- Carries the shin's upper pivot on the outer face of the left knee servo, and shields the knee gears from the front.
- Datum: the servo axis on that face.
- Servo case: 16 mm to front and rear, ending 30.5 mm below. M2 threads 13 mm to front and rear, 8 and 27.5 mm below.
- Servo horn: 18 mm, turning on the axis.
- Shin horn: 18 mm, bore 6.06 mm, turning 21 mm below the axis. Its underside is 1.6 mm and its outer face 4 mm off the datum face. An M3 screw retains it.
- Pull link: a turnbuckle set to 21 mm between a ball on each axis, 12.7 mm off the face. The same M3 screw holds the lower ball on the boss.
- Gears: 22 mm over the tips, on both axes, 6 to 10 mm off the face.
- Loads: up to 42 N upward at the shin pivot, with the 3 kg robot on the outer edge of one foot, and about 430 N fore and aft if the shin jams at servo stall. The 20-degree gear teeth then also press the pivot down with about 157 N.
- One a year.

The pivot must stay 21 mm from the servo axis, or the gears lose their mesh. So the boss, its base and the faces that locate it are one piece, milled from 5052 aluminium.

The base is 1.5 mm thick, which just clears the shin horn, and opens in a U round the servo horn. The boss is 6 mm across with an M3 thread. At its root 430 N fore and aft and 157 N down make 458 N, which gives about 458 x 1.25 / 20 = 29 MPa.

Four M2 screws, at an assumed 500 N each and friction of 0.15, hold only 300 N. So a heel hooks under the case and takes the robot's weight, and a rear lip stops the block from moving forward. A deeper front lip stands 0.2 mm off the case and limits any slip to the rear. No lip stops the block from moving down, where the gear teeth press it with 430 x tan 20° = 157 N. The screws' friction holds that while a lip takes the fore and aft load. But in a slip to the rear the 458 N overcome all 300 N of it, and the block can sink too. The pull link resists that, and the play of the M2 screws in their 2.4 mm holes ends it at about 0.2 mm, where the teeth still mesh 0.8 mm deep.

The guard is a 2.8 mm wall ahead of the gears. It stands 10 mm off the servo, level with their outer faces, and drops to 3.5 mm from 22 mm below the servo axis. So it covers the mesh, but leaves the lowest 10 mm of the lower gear and the top 1.5 mm of the upper one bare. To shield both gears fully, the wall must keep its 10 mm down to its lower end and rise 1.5 mm higher.

CAD program (CadQuery, mm):

```python
"""Left tall knee block, mirrored from the right one: its front is toward -x."""

import cadquery as cq

SERVO_HALF = 16
SERVO_TAIL = 30.5
MID_HOLE = (13, -8)
TAIL_HOLE = (13, -27.5)
HORN_FACE = 20
HORN_ROOM = 19.2
IDLER_D = 6
M2_CLEAR = 2.4
M3 = 3
LEAD_IN = 0.3
GEAR_MODULE = 0.5
GEAR_TEETH = 42
KNEE_GAP = GEAR_MODULE * GEAR_TEETH
BLOCK_H, BLOCK_BASE, BLOCK_LIP = 10, 1.5, 10
GUARD_IN, GUARD_OUT, GUARD_TOP = 16.2, 19, 9.5
GUARD_STEP = -22
GUARD_FOOT_H = 3.5
LIP_SET_BACK = 0.5
STOP_T, STOP_H, HEEL_HALF = 2, 4, 8  # a knee block's heel and rear lip, which lie against the servo case
BLOCK_END = SERVO_TAIL + STOP_T
BLOCK_HOLES = [(k * x, y) for k in (-1, 1) for x, y in (MID_HOLE, TAIL_HOLE)]


def bar(x0, x1, y0, y1, height):
    """A block between x0, x1 and y0, y1, from z = 0 to height."""
    return cq.Workplane("XY").moveTo(x0, y0).rect(x1 - x0, y1 - y0, centered=False).extrude(height)


def knee_base():
    room, rear = HORN_ROOM / 2, -SERVO_HALF - STOP_T
    return (
        cq.Workplane("XY")
        .moveTo(rear + 1, -BLOCK_END)
        .lineTo(GUARD_OUT, -BLOCK_END)
        .lineTo(GUARD_OUT, GUARD_TOP)
        .lineTo(room + 3, GUARD_TOP)
        .radiusArc((room + 2, GUARD_TOP - 1), -1)
        .lineTo(room + 2, -1)
        .radiusArc((2, -room - 1), room)
        .lineTo(-2, -room - 1)
        .radiusArc((-room - 2, -1), room)
        .radiusArc((-room - 3, 0), -1)
        .lineTo(rear + 1, 0)
        .radiusArc((rear, -1), -1)
        .lineTo(rear, -BLOCK_END + 1)
        .radiusArc((rear + 1, -BLOCK_END), -1)
        .close()
        .extrude(BLOCK_BASE)
    )


def knee_block():
    """Lies on a face of the knee servo, z outward, the front toward +x. Heel and rear lip set its boss; the heel takes the robot's weight."""
    bolts = cq.Workplane("XY").pushPoints(BLOCK_HOLES).circle(M2_CLEAR / 2).extrude(BLOCK_BASE)
    rear_lip = bar(-SERVO_HALF - STOP_T, -SERVO_HALF, -BLOCK_END, 0, -STOP_H).edges("|Z and <X").fillet(1)
    heel = bar(-HEEL_HALF, HEEL_HALF, -BLOCK_END, -SERVO_TAIL, -STOP_H)
    guard = bar(GUARD_IN, GUARD_OUT, GUARD_STEP, GUARD_TOP, BLOCK_H)
    guard_foot = bar(GUARD_IN, GUARD_OUT, -BLOCK_END, GUARD_TOP, GUARD_FOOT_H)
    front_lip = bar(GUARD_IN, GUARD_OUT - LIP_SET_BACK, -BLOCK_END, GUARD_TOP, -BLOCK_LIP)
    idler = (
        cq.Workplane("XY", origin=(0, -KNEE_GAP, 0))
        .circle(IDLER_D / 2)
        .extrude(HORN_FACE - SERVO_HALF)
        .faces(">Z")
        .edges()
        .chamfer(LEAD_IN)
    )
    screw = cq.Workplane("XY", origin=(0, -KNEE_GAP, 0)).circle(M3 / 2).extrude(BLOCK_H)
    return (
        knee_base()
        .cut(bolts)
        .union(rear_lip)
        .union(heel)
        .union(guard)
        .union(guard_foot)
        .union(front_lip)
        .union(idler)
        .cut(screw)
    )


result = knee_block().mirror("YZ")
```
